A small brake motor bends the wrist of our robot arm through a belt. It reaches through a window in the forearm's cheek, and I need the piece that holds it there; 1,000 a year.

Origin: the motor's shaft, on the cheek's outer face; y runs toward the elbow. The window spans x = ±15 and y = -15.5 to 16, and its corners have a radius of 4.5 mm. The cheek has M3 threads at (-22, -9), (-22, 12) and (0, 21). The pocket's walls stand at x = 15.8 and y = 28.9.

The motor is 28 mm square, with corners of 2 mm radius. Its face lies level with the cheek, shaft outward. It has a 20 mm pilot 2 mm high and two M2.5 clearance holes on a 32 mm circle, at 45° and 225°. The driven shaft is at (-22.3, -83.1), and the distance to it must be adjustable by 1 mm each way. The belt pulls 30 N at most. The pulley's hub begins 4.5 mm above the cheek.

With 30 N of pull, stiffness is no issue; the room decides. I use a flat 3 mm steel plate, laser-cut and zinc plated. It leaves 1.5 mm below the pulley's hub and holds the M2.5 threads for the motor, whose screws come from behind. A 20.3 mm hole centres the pilot.

The window leaves no land on the +x side, so the plate is held on the left and at the top: two slots at x = -22 and one at y = 21. Its right edge ends at x = 15, 0.8 mm from the wall. All three slots run along y, parallel to that wall, so the gap stays while the belt is tensioned. This is 15° off the belt's line, and 1.5 mm of travel still changes the distance by 1.5 x cos 15° = 1.45 mm. Toward the driven shaft, though, the motor's corners meet those of the window after 1.0 mm, which gives only 0.97 mm and misses the 1 mm asked for by 0.03 mm. No other slots in the plate would cure that, so I ask the forearm's designer to give the window's corners a radius of 3 mm. The motor then goes on to the window's straight edge, 15.5 - 14 = 1.5 mm away, and the distance changes by 1.45 mm that way too. The slots already have this travel. At the end of its travel the top edge reaches y = 28.5, just inside the pocket.

The model, in CadQuery:

```python
"""J5 motor plate."""

import cadquery as cq

CLEAR = {2.5: 2.9, 3: 3.4, 4: 4.5, 5: 5.5, 6: 6.6, 8: 9}

MOTOR_PILOT = 20
MOTOR_PCD = 32
MOTOR_SCREW = 2.5
MOTOR_SCREWS = 2

SMALL_PLATE_T = 3
SLOT_TRAVEL = 3
J5_PLATE_SLOTS = [(-22, -9), (-22, 12), (0, 21)]
OUTLINE = [(-27, -16, 3), (15, -16, 3), (15, 27, 8), (-10, 27, 5), (-27, 18, 4)]  # corners (x, y, radius)

plate = cq.Workplane("XY").polyline([(x, y) for x, y, r in OUTLINE]).close().extrude(SMALL_PLATE_T)
for x, y, r in OUTLINE:
    plate = plate.edges("|Z").edges(cq.selectors.NearestToPointSelector((x, y, SMALL_PLATE_T / 2))).fillet(r)

result = (
    plate.faces(">Z")
    .workplane(origin=(0, 0, SMALL_PLATE_T))
    # pilot
    .hole(MOTOR_PILOT + 0.3)
    # motor screws
    .polarArray(MOTOR_PCD / 2, 45, 360, MOTOR_SCREWS)
    .hole(MOTOR_SCREW)
    # slots
    .pushPoints(J5_PLATE_SLOTS)
    .slot2D(SLOT_TRAVEL + CLEAR[3], CLEAR[3], 90)
    .cutThruAll()
)
```
